A hardened dowel pin, 2.5 mm m6, stands upright in a plastic plate and carries two gears of a servo. The pin alone would work loose in the plastic, so give it a seat.

The plate is 1.8 mm thick with a 5 mm hole, and a pad closes part of the hole underneath, so nothing may pass below the plate. At stall the pin pushes sideways here with about 200 N. The lower gear turns round the pin and must run 0.3 mm above the plate, on a surface that stands rubbing in grease at some 3,000 rpm. Its hub is 3.8 mm across. The pin must not turn or slide in its seat. 50,000 a year, fitted by hand with simple tools.

Spread over a 5 mm bush instead of the bare pin, 200 N presses on the plastic with 200 / (5 × 1.7) = 24 MPa, half of what the pin alone would give. I turn it from brass C360, which cuts quickly and runs well against a greased gear.

The shank is 5.03 mm, knurled, for a press of 0.03 mm in the plate. It is 1.7 mm long, so it ends 0.1 mm short of the pad, and a 0.2 mm chamfer starts it in the hole. The flange, 6 mm across and 0.3 mm thick, sets the gear's height and gives its hub a full face to run on. The bore is 2.488 mm, tight enough to hold the pin yet within reach of a hand press, with a small countersink to lead it in.

The part in FreeCAD (millimetres):

```python
"""Deck bush. The shank's knurl is drawn plain."""

import FreeCAD as App
import Part
from FreeCAD import Vector

CENTRE_PIN = 2.5
PRESS = 0.03
LIGHT_PRESS = 0.012
DECK_BUSH = (CENTRE_PIN - LIGHT_PRESS, 5, 1.7)
FLANGE_LIP = 0.5
FLANGE_T = 0.3
BUSH_MOUTH = 0.1
LEAD_IN = 0.2
bore, outside, length = DECK_BUSH

part = Part.makeCylinder((outside + PRESS) / 2, length, Vector(0, 0, -length))
bottom = [e for e in part.Edges if abs(e.CenterOfMass.z + length) < 1e-4]
part = part.makeChamfer(LEAD_IN, bottom)
flange = Part.makeCylinder(outside / 2 + FLANGE_LIP, FLANGE_T)
part = part.fuse(flange).removeSplitter()

# 90 degree countersink, so the cone is as deep as its radius
mouth = bore / 2 + BUSH_MOUTH
hole = Part.makeCylinder(bore / 2, length + FLANGE_T + 2, Vector(0, 0, -length - 1))
sink = Part.makeCone(mouth, 0, mouth, Vector(0, 0, FLANGE_T), Vector(0, 0, -1))
part = part.cut(hole).cut(sink)

result = part
Part.show(result)
```
